Light from a vacuum chamber reaches its detector through a bought window unit. Design the flange that carries this unit on the chamber's CF63 port.

- Port: 114 outside, recess 82.5, knife tip on 77.2, eight 5/16-24 bolts on 92.2. The compressed copper gasket's face lies 0.95 inside the flange's sealing face, and the gasket's bore is 63.7.
- Window unit: 63.5 mm fused silica in a thin iron-nickel-cobalt sleeve, 15.3 long. The sleeve's neck is 62.5 outside with a 1 mm wall and is to be welded at its end. A collar of 65.6 starts 3.8 from that end; the cup round the glass is also 65.6.
- Neither welding nor bolting may strain the glass, and the glass must not stand proud of the flange's back.
- Ultra-high vacuum, bake at 120 °C, 50 a year.

A thin sleeve welded to a thick flange would draw uneven heat, so the flange needs a lip as thin as the sleeve. I turn a groove 2 wide and 1.5 deep round the bore, which leaves a lip 1 mm thick. The neck ends flush with it, and one edge weld melts both equally.

The lip is sunk 1.7 below the sealing face. The gasket reaches inwards over the weld, and this keeps 0.75 between them. The groove's outer wall is still 4 from the foot of the knife edge.

From the back, a counterbore of 69.6 goes in until 5.5 is left. The sleeve's collar stops on that floor, which sets the weld height without a fixture. Beyond the collar the sleeve stands free with 2 all round, so a flange bent by its bolts does not touch the glass cup.

The flange is 304L and 17.5 thick; the glass ends at 17.0, just inside the back.

CAD program (build123d, mm):

```python
"""Large window flange."""

from collections import namedtuple
from math import radians, tan
from build123d import *

Thread = namedtuple("Thread", "d pitch core clear")
UNF_5_16 = Thread(7.94, 1.058, 6.9, 8.4)  # 5/16-24
ConFlat = namedtuple("ConFlat", "d thick circle bolts thread wall tip gasket_bore")
CF63 = ConFlat(114, 17.5, 92.2, 8, UNF_5_16, 82.5, 77.2, 63.7)
KNIFE_DEPTH, RECESS_DEPTH = 0.65, 1.2
KNIFE_SLOPE, KNIFE_STEEP = 20, 60  # air side and vacuum side, from the face
KNIFE_ROOT = 0.5  # flat between the air side and the recess wall
FLANGE_CHAMFER = 0.5
MARK_W, MARK_DEPTH = 1.2, 0.35  # vee groove round each rim
LEAK_GROOVE_W, LEAK_GROOVE_DEPTH = 2, 0.6  # for the helium probe; its cutter stays above the knife tip
HOLE_CHAMFER = 0.3
Window = namedtuple("Window", "cf d thick seat")  # seat: from the sealing face to the glass
LARGE_WINDOW = Window(CF63, 63.5, 6, 11)
SLEEVE_WALL, SLEEVE_LEDGE, SEAT_PLAY = 1, 1.5, 0.05
WELD_SINK, SLEEVE_SEAT, SLEEVE_RELIEF = 1.7, 5.5, 2  # from the sealing face to the weld and to the sleeve's collar; room round the sleeve
TREPAN_W, TREPAN_FLOOR = 2, 3.2  # the groove that leaves a weld lip as thin as the sleeve
ON_BASE = (Align.CENTER, Align.CENTER, Align.MIN)


def section(*points):
    """A closed outline of (radius, height) in the XZ plane."""
    with BuildSketch(Plane.XZ) as outline:
        with BuildLine():
            Polyline(*points, close=True)
        make_face()
    return outline.sketch


def band(inner, outer, low, high):
    """The section of a plain ring, by its radii."""
    return section((inner, low), (outer, low), (outer, high), (inner, high))


def knife_profile(cf):
    """A gasket recess with its knife edge, as (radius, depth below the face)."""
    wall, tip = cf.wall / 2, cf.tip / 2
    at_wall = KNIFE_DEPTH + (wall - KNIFE_ROOT - tip) * tan(radians(KNIFE_SLOPE))
    foot = tip - (RECESS_DEPTH - KNIFE_DEPTH) / tan(radians(KNIFE_STEEP))
    return [(0, 0), (wall, 0), (wall, at_wall), (wall - KNIFE_ROOT, at_wall), (tip, KNIFE_DEPTH), (foot, RECESS_DEPTH), (0, RECESS_DEPTH)]


def knife_recess(cf, face=0, way=1):
    """The section of that recess, sunk from the face along way."""
    return section(*[(r, face + way * depth) for r, depth in knife_profile(cf)])


def blank_flange(cf):
    """A ConFlat blank with its sealing face on z = 0."""
    rim, middle = cf.d / 2, cf.thick / 2
    with BuildPart() as flange:
        Cylinder(rim, cf.thick, align=ON_BASE)
        chamfer(flange.edges().filter_by(GeomType.CIRCLE), FLANGE_CHAMFER)
        revolve(section((rim, middle - MARK_W / 2), (rim, middle + MARK_W / 2), (rim - MARK_DEPTH, middle)), Axis.Z, mode=Mode.SUBTRACT)
        revolve(knife_recess(cf), Axis.Z, mode=Mode.SUBTRACT)
        with PolarLocations(cf.circle / 2, cf.bolts):
            Hole(cf.thread.clear / 2)
        with BuildSketch():
            with PolarLocations(rim, 2, start_angle=180 / cf.bolts):
                SlotCenterToCenter(cf.d - cf.wall, LEAK_GROOVE_W)
        extrude(amount=LEAK_GROOVE_DEPTH, mode=Mode.SUBTRACT)
    return flange.part


def sleeve_radius(window):
    return window.d / 2 + SEAT_PLAY + SLEEVE_WALL


def neck_radius(window):
    """The outside of the sleeve's welded end."""
    return window.d / 2 - SLEEVE_LEDGE + SLEEVE_WALL


window = LARGE_WINDOW

bore = neck_radius(window) + SEAT_PLAY
lip = bore + SLEEVE_WALL
with BuildPart() as flange:
    add(blank_flange(window.cf))
    with Locations((0, 0, window.cf.thick)):
        CounterBoreHole(bore, sleeve_radius(window) + SLEEVE_RELIEF, window.cf.thick - SLEEVE_SEAT)
    chamfer(flange.edges().filter_by(GeomType.CIRCLE).sort_by_distance((bore, 0, SLEEVE_SEAT))[0], HOLE_CHAMFER)
    Cylinder(lip, WELD_SINK, align=ON_BASE, mode=Mode.SUBTRACT)
    revolve(band(lip, lip + TREPAN_W, 0, TREPAN_FLOOR), Axis.Z, mode=Mode.SUBTRACT)

result = flange.part
```
